- One of the supports on which sheet metal lies while a laser cuts through it. The beam hits the support too, so it wears out and is replaced by hand.
- Stands loose in three combs, 8 thick, at the middle and 775 to either side. Their slots are 3.5 wide and 47 deep.
- Datum: the slot floor. The sheet lies 80 above it.
- Room: 1600 between the table's side tubes.
- Load: 700 kg of sheet, 1500 wide, spread over 40 supports, so about 175 N on each.
- The sheet must touch as little as possible, and must be earthed through its supports, because the nozzle's height is sensed electrically.
- 17,200 a year, plus spares.

A wearing part should be something the user can make again, and this one can be cut on the machine it serves: a flat 3 mm strip of S235, 1596 x 80 mm, with no bend or weld. It leaves 2 mm at each end and slips into the 3.5 mm slots without tools.

The upper edge has 38 teeth at 42 mm pitch. Each is 30 mm high and ends in a tip 2 mm wide, so little of the sheet is touched. Below the teeth a 50 mm strip stays solid, 3 mm higher than the combs.

That strip carries the load easily. Over the 767 mm between combs, 175 N bends it at about 7 N/mm².

It is left bare and only oiled, since paint would cut the sheet off from earth.

CAD program (CadQuery, mm):

```python
"""Slat."""

import cadquery as cq

PLATE = 3
SLAT_L = 1596
SLAT_LOW = 732
SLAT_TOP = 812
TOOTH_PITCH = 42
TOOTH_H = 30


def facing(y):
    """Sketches in x and z; extrudes to the front."""
    return cq.Workplane("XZ", origin=(0, y, 0))


def row(pitch, count, middle=0):
    return [middle + pitch * (k - (count - 1) / 2) for k in range(count)]


high, half = SLAT_TOP - SLAT_LOW, TOOTH_PITCH / 2 - 2
teeth = [
    (x + dx, high - dz)
    for x in row(TOOTH_PITCH, SLAT_L // TOOTH_PITCH)
    for dx, dz in ((-half, TOOTH_H), (-1, 0), (1, 0), (half, TOOTH_H))
]
slat = (
    facing(PLATE / 2)
    .polyline([
        (SLAT_L / 2, 0),
        (SLAT_L / 2, high - TOOTH_H),
        *teeth[::-1],
        (-SLAT_L / 2, high - TOOTH_H),
        (-SLAT_L / 2, 0),
    ])
    .close()
    .extrude(PLATE)
)

result = slat
```
